A sensor on the front of a cleaning machine stands on an arm that folds forward by 50°. Two upright cheeks carry the arm's hinge; design the cheek. Datum: the hinge axis, y rearward, z up.

1. The cheek is welded to an upright steel plate whose front face is at y 90; the plate ends at z 46.
2. It bears a 10 mm hinge pin at the datum, a 6 mm stop pin at y 12, z 20.8, and a 6 mm spring pin at y 80, z 2. Each pin runs through both cheeks.
3. The arm's front plate turns about the hinge with its rear face 16 mm from the axis.
4. A cover lies below, at z -29. Beside the cheek there is room for 6.5 mm of thickness.
5. A 100 N push on the sensor, 216 mm above the hinge, goes into the stop pin. The spring pulls up to 110 N.
6. Splash water; 300 a year.

The push gives 21.6 Nm, and the stop pin is only 24 mm from the hinge, so the push puts 900 N on it. The spring pulls the arm against the same stop, with at most 110 N at 80 mm, or 8.8 Nm, which adds up to 367 N. That makes 1267 N, or 634 N in each cheek. In a 6 mm plate that is 634 / (6 x 6) = 17.6 MPa of bearing pressure. Mild steel does, and 6 mm leaves 0.5 mm beside it.

The cheek is laser-cut flat. Its root on the plate is 53 mm long, which gives the weld a good lever against the push. The nose is rounded to 13 mm about the hinge: this leaves 8 mm of steel round the hole and 3 mm to the arm's plate. The lower edge is straight at z -13, well above the cover.

The hinge hole is 10.2 mm, for a pin that turns. The two 6 mm holes are reamed after welding, because their pins go through both cheeks and must sit tight; if they were reamed first, the weld would pull them out of line. The program draws them finished; the laser cuts them at 5.5 mm, so that drill and reamer have steel to take through both cheeks. Powder coat follows with the frame, with all three holes plugged, since its film would spoil their fits.

CAD program (OpenSCAD, mm):

```openscad
// Sensor cheek. It is drawn in the machine's coordinates: the hinge axis is at y 28, z 444, and the thickness runs from x 0 to 6.

$fn = 96;

NOSE_BACK = 118;
PLATE = 6;
SENSOR_HINGE = [28, 444];
SENSOR_STOP_RADIUS = 24;
SENSOR_STOP_ANGLE = 60;
SENSOR_STOP = SENSOR_HINGE + SENSOR_STOP_RADIUS * [cos(SENSOR_STOP_ANGLE), sin(SENSOR_STOP_ANGLE)];
SENSOR_SPRING_FOOT = [108, 446];
PIN_HOLE = 10.2;

function xy(p) = [p[0], p[1]];
function unit(v) = v / norm(v);

// Points of the arc that rounds a convex corner, counterclockwise.
function corner_arc(a, corner, b, radius) =
    let (
        back = unit(a - corner),
        ahead = unit(b - corner),
        half = acos(back * ahead) / 2,
        centre = corner + unit(back + ahead) * radius / sin(half),
        spoke = corner + back * radius / tan(half) - centre,
        start = atan2(spoke[1], spoke[0]),
        sweep = 180 - 2 * half,
        steps = ceil($fn * sweep / 360)
    )
    [for (i = [0:steps]) let (t = start + sweep * i / steps) centre + radius * [cos(t), sin(t)]];

// The face through points [x, y], or [x, y, radius] at a rounded corner.
module outline(points) {
    n = len(points);
    polygon([
        for (k = [0:n - 1])
            let (p = points[k])
            each len(p) > 2
                ? corner_arc(xy(points[(k + n - 1) % n]), xy(p), xy(points[(k + 1) % n]), p[2])
                : [p]
    ]);
}

module holes(diameter, points) {
    for (p = points)
        translate(p) circle(d = diameter);
}

module sensor_cheek() {
    y = SENSOR_HINGE[0];
    z = SENSOR_HINGE[1];
    rotate([90, 0, 90])
        linear_extrude(PLATE)
            difference() {
                outline([
                    [y - 13, z - 13, 13],
                    [NOSE_BACK, z - 13],
                    [NOSE_BACK, 484],
                    [y + 8, 478, 10],
                    [y - 13, z + 8, 10]
                ]);
                holes(PIN_HOLE, [SENSOR_HINGE]);
                holes(6, [SENSOR_STOP, SENSOR_SPRING_FOOT]);
            }
}

sensor_cheek();
```
